- Beam across the back of a 2.9 kg rover; it rocks sideways and carries two steered wheels.
- Datum: pivot on the rear wall; x across, y back, z up.
- Pivot: steel sleeve 7 across, ending at y = 19 under a 9 mm washer, in a fixed spigot 22 across that ends at y = 5. The spigot has a 100 degree notch at the top and lead windows at x = ±7.4.
- Swing: 30 degrees each way, then a stop.
- Steering servos with their shafts at (±101.5, 86), pointing down, long side fore and aft with its middle at y = 76: body 40.4 x 20, flange 56 x 19 x 2.5 with its lower face at z = -1, holes 48 x 10.
- Middle wheels rise to (±101.5, -27, -3) and sweep balls of radius 51.2.
- Two leads per end, plugs 2.4 x 7.7 x 14 fitted.
- Cable cover on top, 2 thick: 2.9 mm tapping screws at (±24, 14.6), and at (±106.5, 52) through the servos' flanges.
- Load: 17 N on one wheel, pushing it back at axle height, 71 below the pivot.
- Ten a year; dry sand.

A beam that ran straight across as far as the servos would meet the raised middle wheels. This one goes across close behind the wall, bends about 55 mm out, and runs back at 35 degrees to the fore-and-aft line. The bend's 21 mm front radius leaves 2.4 mm to the wheel's ball with the beam level.

A push back on one wheel acts 101.5 mm beside the pivot and 71 mm below it, so 17 N makes 17 x 124 = 2,110 N mm there. The beam is solid PLA, 15 x 13 mm, printed groove up with the layers along it. The lead ways weaken it at the hub, and a keel below makes up for that. The bore is drilled to 7.1 mm and bears on 13.6 mm of sleeve.

The leads lie in a groove on top, 4.4 x 7 mm. A slot of 8.4 x 3.6 mm near each end passes the wheel motor's plug up from below. A 40 degree key in the 100 degree notch stops the swing at 30.

CAD program (CadQuery, mm):

```python
"""Rear bogie. A bar with a lead groove above and the servos lying lengthwise; it ends up along x, as it lies in the rover and on the print bed."""

import math
import cadquery as cq

TRACK = 203
REAR_BASE = 140
DRUM_R = 44.5
RIB_H = 1.5
AXLE_Z = DRUM_R + RIB_H
WALL = 3  # of the body
PIVOT_Z = 117
REAR_SWING = 30
SERVO_X = (-10.2, 30.2)
SERVO_W = 20
FLANGE_X, FLANGE_W, FLANGE_T = (-18, 38), 19, 2.5
SERVO_HOLES = [(x, y) for x in (-14, 34) for y in (-5, 5)]  # 48 x 10
HORN_Z = (14.5, 16.5)
FIT, PLUG_WAY = 0.3, 8.4  # round a part in a printed pocket; the opening that passes a servo's plug
PILOT = 2.3
ARM_Z = (50.5, 58)
BEAM_X, BEAM_Z = (3, 18), (-8.5, 4.5)
GROOVE_X, GROOVE_D = (7, 11.4), 7  # just takes two leads: the rest of the beam is solid, against twist
CRADLE_X, CRADLE_W, CRADLE_BAR, TUCK = (-38.5, 19.5), 25, 1, 0.65  # no bar is left on this bogie, and TUCK only lengthens the servo's pocket at the back
SERVO_SEAT = AXLE_Z + ARM_Z[1] + HORN_Z[0] - PIVOT_Z
BOGIE_HUB_R, BOGIE_RING_X, BOSS_R, BOSS_X = 13, (0.8, 7), 7.5, 19.5
REAR_KNEE, REAR_SWEEP, REAR_LOOP_Y, HOOD_Z = (58, 50), 35, 79, 14
REAR_COVER_SCREW = (14.6, 24)
SPIGOT_R, SPIGOT_L, RUN = 11, 5, 0.25
STOP_R = 7
STOP_X = 2
STOP_ANGLE = 50
BEARING_T = 3
REAR_BOSS_R = 6.5
KEEL_Y = (14, 40)
SLEEVE_L = 25
SLEEVE_HOLE = 7.1
END_PLAY = 0.2
SLEEVE_X = (-WALL - BEARING_T, SLEEVE_L - WALL - BEARING_T)
WASHER_D = 9
HUB_WINDOW_Y, HUB_WINDOW_Z, SLIT_W, RAMP_Y = (5.2, 10.2), (-5.7, 2.7), 1.6, 19
REAR_Y = 54
WINDOW_Y = 7.4
UP = (0, 0, 1)
DOWN = (0, 0, -1)
OUT = (1, 0, 0)
IN = (-1, 0, 0)
SIDES = (-1, 1)


def block(x, y, z):
    """A block between two values on each axis."""
    size = [abs(b - a) for a, b in (x, y, z)]
    return cq.Workplane("XY").box(*size, centered=False).translate((min(x), min(y), min(z)))


def bore(body, places, way, d, depth, lead_in=0.0):
    for p in places:
        body = body.cut(cq.Workplane(cq.Plane(p, normal=way)).circle(d / 2).extrude(depth))
        if lead_in:
            cone = cq.Solid.makeCone(d / 2 + lead_in, d / 2, lead_in, cq.Vector(*p), cq.Vector(*way))
            body = body.cut(cq.Workplane(obj=cone))
    return body


def about(width, centre=0.0):
    return centre - width / 2, centre + width / 2


def polar(r, degrees):
    return r * math.cos(math.radians(degrees)), r * math.sin(math.radians(degrees))


def sector(plane, radii, middle, half):
    first, last = middle - half, middle + half
    return (
        plane.moveTo(*polar(radii[0], first))
        .lineTo(*polar(radii[1], first))
        .threePointArc(polar(radii[1], middle), polar(radii[1], last))
        .lineTo(*polar(radii[0], last))
        .threePointArc(polar(radii[0], middle), polar(radii[0], first))
        .close()
    )


REAR_AXIS = (REAR_BASE - REAR_Y, TRACK / 2)


def cradle(x, y):
    """The frame round a steering servo whose shaft stands at x, y."""
    return block((x + CRADLE_X[0], x + CRADLE_X[1]), about(CRADLE_W, y), BEAM_Z).edges("|Z").fillet(2)


def cradle_pockets(body, x, y):
    seat, inner = SERVO_SEAT - FLANGE_T, x + CRADLE_X[0]
    body = (
        body.cut(block((x - SERVO_X[1] - FIT, x - SERVO_X[0] + FIT + TUCK), about(SERVO_W + 2 * FIT, y), (BEAM_Z[0], HOOD_Z)))
        .cut(block((inner + CRADLE_BAR, x - FLANGE_X[0] + FIT), about(FLANGE_W + 2 * FIT, y), (seat, HOOD_Z)))
        .cut(block((inner, x), about(FLANGE_W + 2 * FIT, y), (seat, BEAM_Z[1])))
        .cut(block((inner, x - FLANGE_X[0]), about(2.2, y), (seat - 2.5, seat)))
        .cut(block((x, x + CRADLE_X[1]), about(FLANGE_W + 2 * FIT, y), (seat + 1.5, HOOD_Z)))
    )
    body = bore(body, [(x - a, y + b, seat) for a, b in SERVO_HOLES], DOWN, PILOT, seat - BEAM_Z[0], 0.4)
    body = bore(body, [(x - a, y + b, BEAM_Z[0]) for a, b in SERVO_HOLES], UP, PILOT, 1, 0.6)
    length, width = SERVO_X[1] - SERVO_X[0] + 2 * FIT + 1.2, SERVO_W + 2 * FIT - 0.2
    mouth = (
        cq.Workplane("XY", origin=(x - sum(SERVO_X) / 2, y, seat))
        .rect(length, width)
        .workplane(offset=-0.6)
        .rect(length - 1.2, width - 1.2)
        .loft()
    )
    return body.cut(mouth)


def bogie_hub(flat_z):
    """The boss at the pivot, flat on the side of the cable cover."""
    return (
        cq.Workplane("XY")
        .polyline([(BOGIE_RING_X[0], 0), (BOSS_X, 0), (BOSS_X, BOSS_R - 1), (BOSS_X - 1, BOSS_R), (15, BOSS_R + 0.3), (10, 9.8),
                   (BOGIE_RING_X[1], BOGIE_HUB_R - 0.6), (BOGIE_RING_X[1] - 1, BOGIE_HUB_R), (BOGIE_RING_X[0], BOGIE_HUB_R)])
        .close()
        .revolve(360, (0, 0, 0), (1, 0, 0))
        .cut(block((BOGIE_RING_X[1], BEAM_X[1] + 0.2), about(30), (flat_z, 4 * flat_z)))
    )


def bogie_socket(body, swing, face):
    """The bore that runs on the axle's sleeve, the skirt round the bearing with its stop key, and the leads' ways; face is the grooved side of the beam."""
    floor, way = SPIGOT_L + END_PLAY, math.copysign(1, face)
    bottom, deep = face - way * GROOVE_D, HUB_WINDOW_Z[way < 0]
    body = bore(body, [(BOGIE_RING_X[0], 0, 0)], OUT, 2 * (SPIGOT_R + RUN), floor - BOGIE_RING_X[0], 0.4)
    for s in SIDES:  # each lead is laid in on edge through a slit, so that no plug is threaded round the corner
        body = body.cut(block((floor, GROOVE_X[0]), [s * y for y in HUB_WINDOW_Y], HUB_WINDOW_Z))
        body = body.cut(block((BOGIE_RING_X[0], GROOVE_X[0]), about(SLIT_W, s * WINDOW_Y), (0, way * BOGIE_HUB_R)))
        ramp = (
            cq.Workplane("YZ", origin=(GROOVE_X[0], 0, 0))
            .polyline([(s * a, b) for a, b in [(HUB_WINDOW_Y[0], face), (HUB_WINDOW_Y[0], deep), (HUB_WINDOW_Y[1] + 2, deep), (RAMP_Y, bottom), (RAMP_Y, face)]])
            .close()
            .extrude(GROOVE_X[1] - GROOVE_X[0])
        )
        body = body.cut(ramp)
    stop = sector(cq.Workplane("YZ", origin=(STOP_X, 0, 0)), (STOP_R, SPIGOT_R + 1), 90, STOP_ANGLE - swing)
    body = body.union(stop.extrude(floor - STOP_X + 0.5))
    body = bore(body, [(floor, 0, 0)], OUT, SLEEVE_HOLE, BOSS_X, 0.4)
    return bore(body, [(BOSS_X, 0, 0)], IN, WASHER_D + 2 * FIT, BOSS_X - SLEEVE_X[1] + END_PLAY)


def rear_knee(x):
    """Where a line that runs across the rear beam at x turns back."""
    return REAR_KNEE[0] + (REAR_KNEE[1] - REAR_KNEE[0]) * (x - BEAM_X[0]) / (BEAM_X[1] - BEAM_X[0])


def rear_arm(x, y):
    """The point of that line at y."""
    return x + max(y - rear_knee(x), 0) / math.tan(math.radians(REAR_SWEEP)), y


def rear_strip(span, end, z):
    """A strip of the rear beam between two heights: across behind the body, then swept back to the cradles."""
    front, back = ((x, rear_knee(x)) for x in span)
    half = [back, rear_arm(span[1], end), rear_arm(span[0], end), front]
    strip = (
        cq.Workplane("XY", origin=(0, 0, z[0]))
        .polyline(half + [(x, -y) for x, y in half[::-1]])
        .close()
        .extrude(z[1] - z[0])
    )
    for x in span:  # the wide bend leaves room for a middle wheel at the top of its swing
        strip = strip.edges("|Z").filter(lambda e: abs(e.Center().x - x) < 0.01).fillet(6 + BEAM_X[1] - x)
    return strip


x, y = REAR_AXIS
end, loop = y - CRADLE_W / 2, rear_arm(sum(GROOVE_X) / 2, REAR_LOOP_Y)

beam = rear_strip(BEAM_X, end + 2, BEAM_Z).union(bogie_hub(BEAM_Z[1]))
beam = beam.union(
    cq.Workplane("YZ", origin=(BOGIE_RING_X[1], 0, 0)).circle(REAR_BOSS_R).extrude(BOSS_X - BOGIE_RING_X[1] - 1)
)

# a keel makes up for the leads' ways at the hub
keel = [(KEEL_Y[0], -BOGIE_HUB_R - 0.5), (KEEL_Y[1], BEAM_Z[0])]
beam = beam.union(
    cq.Workplane("YZ", origin=(BEAM_X[0], 0, 0))
    .polyline([(-a, b) for a, b in keel[::-1]] + keel)
    .close()
    .extrude(BEAM_X[1] - BEAM_X[0])
)
for s in SIDES:
    beam = beam.union(cradle(x, s * y))

groove_z = (BEAM_Z[1] - GROOVE_D, BEAM_Z[1])
groove = rear_strip(GROOVE_X, end - 2, groove_z).cut(block((-BEAM_X[1], BEAM_X[1]), (-RAMP_Y, RAMP_Y), groove_z))
beam = beam.cut(groove)

for s in SIDES:  # these pass the drive servos' plugs
    beam = beam.cut(
        cq.Workplane("XY", origin=(loop[0], s * loop[1], BEAM_Z[0]))
        .transformed(rotate=(0, 0, s * REAR_SWEEP))
        .rect(PLUG_WAY, 3.6)
        .extrude(BEAM_Z[1] - BEAM_Z[0])
    )

beam = bogie_socket(beam, REAR_SWING, BEAM_Z[1])
for s in SIDES:
    beam = cradle_pockets(beam, x, s * y)
beam = bore(beam, [(REAR_COVER_SCREW[0], s * REAR_COVER_SCREW[1], BEAM_Z[1]) for s in SIDES], DOWN, PILOT, 9, 0.3)

result = beam.rotate((0, 0, 0), (0, 0, 1), 90)
```
